Rubber pads stop the robot's elbow at −62° and +203°. If a crash crushes them, metal must catch the joint a degree or two later, and this plate on the elbow's left flank does it, together with its mirror image on the right. We need 600 a year.

Datum: the elbow axis; angles run from rearward through up, with the elbow at zero. An 8 mm hardened pin is fixed in the arm's cheek, 66 mm from the axis at −89°, and its end stands 1 mm off the plate's seat. A positive elbow angle carries the plate toward smaller angles.

The plate's seat is a flat ring between radii 58 and 78 mm. The elbow has M4 threads 9 mm deep on the 66 mm radius, at 125°, 138° and 198°. The cheek runs 6 mm above the seat, so nothing may stand higher. The joint's peak torque is 127 N m and its top speed 450°/s, with an 8 kg payload whose centre may lie 0.52 m from the axis.

The pin travels round the 66 mm circle, so the plate is a curved bar on that circle and its two ends are the stops. The ends are round, 6.5 mm in radius, and centred on 125° and 198°. With the 4 mm radius of the pin they touch 9.1° before those centres meet it. That puts contact at −63.9° and +204.9°, about 2° after the pads.

Peak torque on this plate alone is 127 / 0.066 = 1.9 kN. S355, 5 mm thick, meets the pin over 4 mm, takes that on its edge and leaves 1 mm to the cheek. With only that gap the screw heads must lie flush, so the three M4 holes are countersunk. The 13 mm width leaves 2 mm of steel on each side of a 9 mm head.

The 1.9 kN is only the motor's push. At 450°/s, or 7.85 rad/s, the payload alone, that far out, carries ½ × 8 × (7.85 × 0.52)² = 67 J, and what the pads leave of that comes on top. No sum here covers that blow, so a crash at full speed and payload, with the pads fitted, must show that plate and screws hold before the plate is released.

It is a flat outline, so it is laser cut, then drilled and countersunk in a jig and zinc plated.

The part in build123d (millimetres):

```python
"""Arc plate."""

import math
from collections import namedtuple
from build123d import *

CLEAR = {3: 3.4, 4: 4.5, 5: 5.5, 6: 6.6, 8: 9, 12: 13.5}
Holes = namedtuple("Holes", "name face spots kind d depth cored", defaults=(0,))


def ring(pcd, angles, start=0):
    """Spots on a bolt circle: a number of them evenly spaced, or at the angles given."""
    angles = [start + k * 360 / angles for k in range(angles)] if isinstance(angles, int) else angles
    return [(pcd / 2 * math.cos(math.radians(a)), pcd / 2 * math.sin(math.radians(a))) for a in angles]


def level(z, way=1, x=0):
    """A face that looks up or down."""
    return Plane((x, 0, z), (1, 0, 0), (0, 0, way))


ARC_R = 66  # the circle round the elbow axis on which the stop pin travels
ARC_WIDE = 13
ARC_ANGLES = (125, 138, 198)
ARC_THICK = 5
ARC_ENDS = ARC_ANGLES[0], ARC_ANGLES[-1]
SUNK_HEAD = 9


def arc_band():
    """The outline of an arc plate."""
    with BuildSketch() as sketch:
        with BuildLine(mode=Mode.PRIVATE) as middle:
            CenterArc((0, 0), ARC_R, ARC_ENDS[0], ARC_ENDS[1] - ARC_ENDS[0])
        SlotArc(middle.line.edge(), ARC_WIDE)
    return sketch.sketch


def arc_holes(y):
    """y: -1 for the left plate, 1 for the right one, which is countersunk from its other face."""
    return Holes("screws", level(ARC_THICK * (y < 0), -y), ring(2 * ARC_R, [-y * a for a in ARC_ANGLES]), "drill", CLEAR[4], ARC_THICK + 2)


holes = arc_holes(-1)

with BuildPart() as part:
    with BuildSketch():
        add(arc_band())
    extrude(amount=ARC_THICK)
    with Locations(holes.face), Locations(holes.spots):
        CounterSinkHole(holes.d / 2, SUNK_HEAD / 2, counter_sink_angle=90)

result = part.part
```
